A robot's swivel axis must turn 180° each way and then be stopped, so its stop has to tip aside by its own width: this part sits on the fixed base and is pushed over by a dog on the turret. Measured from its pivot, a horizontal 25 mm shoulder screw that leaves 21.5 mm between the base's flat side and its head, two fixed round heads of 30 mm diameter stand 103 mm up and 73 mm to either side. The dog, also 30 mm across, passes on a 256 mm radius about the swivel; its lower end is 200 mm above the pivot and the turret's underside 220 mm above it. The drive's peak torque is 6,800 N m, which the part must bear without bending. In a crash at speed it may bend and be replaced. 400 a year, in chips and dust.

The dog pushes with 6,800 / 0.256 = 26.6 kN, less than 104 mm above the section that rests on the head. A bar 66 mm wide and 20 mm thick then bears at most 2.77 kN m / 14,520 mm³ = 190 MPa. That is well inside S355, which still bends rather than breaks in a crash.

A flat profile suits laser cutting from 20 mm plate. Only the pivot hole is drilled, to 25.25 mm, so that the lever tips freely, and the plate leaves 1.5 mm of end play for rolled thickness.

Between the two heads the 66 mm width allows 13° of swing each way. The tip narrows to 50 mm: at full width the dog would stop about half a degree short of 180°, and now it stops about 1° past it. The length of 215 mm gives the dog some 15 mm of overlap and still passes under the turret. Edges are tumbled and the steel blackened.

The model, in CadQuery:

```python
"""S stop lever, drawn lying flat: the pivot's axis is Z through the origin, and +Y is up on the robot."""

import cadquery as cq

LEVER_W = 66
LEVER_T = 20
LEVER_L = 215
LEVER_PLAY = 0.25
LEVER_TIP_W, LEVER_TAPER = 50, (130, 190)
PIVOT_D = 25

lever = (
    cq.Workplane("XY")
    .moveTo(LEVER_W / 2, 0)
    .lineTo(LEVER_W / 2, LEVER_TAPER[0])
    .lineTo(LEVER_TIP_W / 2, LEVER_TAPER[1])
    .lineTo(LEVER_TIP_W / 2, LEVER_L)
    .lineTo(-LEVER_TIP_W / 2, LEVER_L)
    .lineTo(-LEVER_TIP_W / 2, LEVER_TAPER[1])
    .lineTo(-LEVER_W / 2, LEVER_TAPER[0])
    .lineTo(-LEVER_W / 2, 0)
    .threePointArc((0, -LEVER_W / 2), (LEVER_W / 2, 0))
    .close()
    .moveTo(0, 0)
    .circle((PIVOT_D + LEVER_PLAY) / 2)
    .extrude(LEVER_T)
)

result = lever
```
